Inside a hollow joint drive, this shaft joins the motor's rotor to the first sun gear and turns at up to 5,250 rpm with 5.6 N m at peak. Distances run backward from the sun's rear face. The sun is 3.2 mm long and lies in front of that face; its 13.5 mm bore has two flats 12.5 mm apart. Two ball bearings, 15 × 24 × 5 mm, lie at 0.8 to 5.8 and 19 to 24 mm, and only their inner rings, 17.9 mm across, may be touched. The rotor has a 30 mm bore and lies from 4 to 23.5 mm, but the bearings' housings, up to 28.5 mm across, reach into both its ends. An encoder disc with a 14 mm bore sits from 25.9 to 28.1 mm. A 10 mm cable tube passes through the middle at another speed. The drive is greased and closed, and 13,500 shafts are needed a year.

Five fits must run true to one another round a bore, so I turn the shaft from heat-treated 42CrMo4 bar.

- **Bore:** 10.5 mm clears the cable tube by 0.25 mm all round.
- **Nose:** it is 0.03 mm over the sun's bore for a press fit, and its flats carry the torque. The wall there is only 1 mm. As a thin tube of 11.5 mm mean diameter it sees 5,600 / (2 × 104 × 1) = 27 MPa, which is low for this steel.
- **Collar:** the rotor is bonded to a collar 29.94 mm across. It is 11.8 mm long, shorter than the rotor, because the bearing housings need the space at both ends. The bond carries about 0.4 MPa.
- **Shoulders:** they are 17.5 mm across, so they bear on the inner rings alone.
- **Tail:** it steps down to 14 mm, and the encoder disc stops against the step.

CAD program (CadQuery, mm):

```python
"""Large rotor shaft. z = 0 is the drive's output face; the sun's rear face lies at z = -26, and backward is -z."""

import cadquery as cq

PRESS = 0.03
BOND = 0.06
BALL_FIT = 0.01  # rolling bearings: k5 on the shaft, N7 in the bore
LEAD_IN = 0.4

END_TURN = 2
SHIELD_GAP = 2
SHIELD_LIP = 0.8
BALL_WIDTH = 5
WAVE_FITTED = 0.7
BOARD_STAND = 2.3
BOARD_PAD = 0.5
CODE_THICK = 1.1
CODE_HUB = 2.2
CODE_GAP = 0.4
SENSOR_HIGH = 0.9

bearing = (50, 66, 8)  # crossed roller: bore, outside, width
gear = (74, 15.5, 67)  # planetary set: outside, length, the ring's pitch circle
sun = (17, 13.5, 3.2)  # of its first stage: pitch circle, bore, length
core = 19.5  # length of the stator's core and of the rotor
dish = 2  # the end turns reach so far into the rear shield
collar_d = 30  # rotor seat on the shaft
ball = (15, 24)  # rotor bearing: bore, outside
tube = 10

bearing_front = -2.5
gear_front = bearing_front - bearing[2]
gear_back = gear_front - gear[1]
stator_length = core + 2 * END_TURN
stator_front = gear_back - SHIELD_GAP
stator_back = stator_front - stator_length
shield_back = stator_back - SHIELD_GAP + dish
board_front = shield_back - BOARD_STAND - BOARD_PAD


def lathe_profile(points):
    """A half section through corners (diameter, z) or (diameter, z, chamfer)."""
    corners, ring = [], [cq.Vector(p[0] / 2, p[1]) for p in points]
    for k, p in enumerate(points):
        near = (ring[k - 1], ring[(k + 1) % len(ring)])
        corners += [ring[k] + (q - ring[k]).normalized() * p[2] for q in near] if len(p) > 2 else [ring[k]]
    return cq.Workplane("XZ").polyline([(c.x, c.y) for c in corners]).close()


CODE_BACK = SENSOR_HIGH + CODE_GAP + CODE_THICK  # from the board to the back of either encoder disc

nose, journal, shoulder, collar = sun[1] + PRESS, ball[0] + BALL_FIT, ball[0] + 2.5, collar_d - BOND
front, back = gear_back - SHIELD_LIP - BALL_WIDTH, shield_back + SHIELD_LIP + WAVE_FITTED + BALL_WIDTH
tip, tail, disc = gear_back + sun[2], ball[0] - 1, board_front + CODE_BACK
shaft_profile = [
    (tube + 0.5, tip), (nose, tip, 0.3), (nose, gear_back), (journal, gear_back, 0.2), (journal, front), (shoulder, front),
    (shoulder, front - 0.7), (collar, front - 0.7, LEAD_IN), (collar, back + 0.7, LEAD_IN), (shoulder, back + 0.7),
    (shoulder, back), (journal, back), (journal, disc, 0.2), (tail, disc), (tail, disc - CODE_HUB, 0.3), (tube + 0.5, disc - CODE_HUB),
]

sun_flats = tube + 2.5  # across the two flats that drive the sun

shaft = lathe_profile(shaft_profile).revolve(360, (0, 0, 0), (0, 1, 0))
flats = (
    cq.Workplane("XY", origin=(0, 0, gear_back))
    .rarray(sun_flats + 3, 1, 2, 1)
    .rect(3, 18)
    .extrude(sun[2])
)

result = shaft.cut(flats)
```
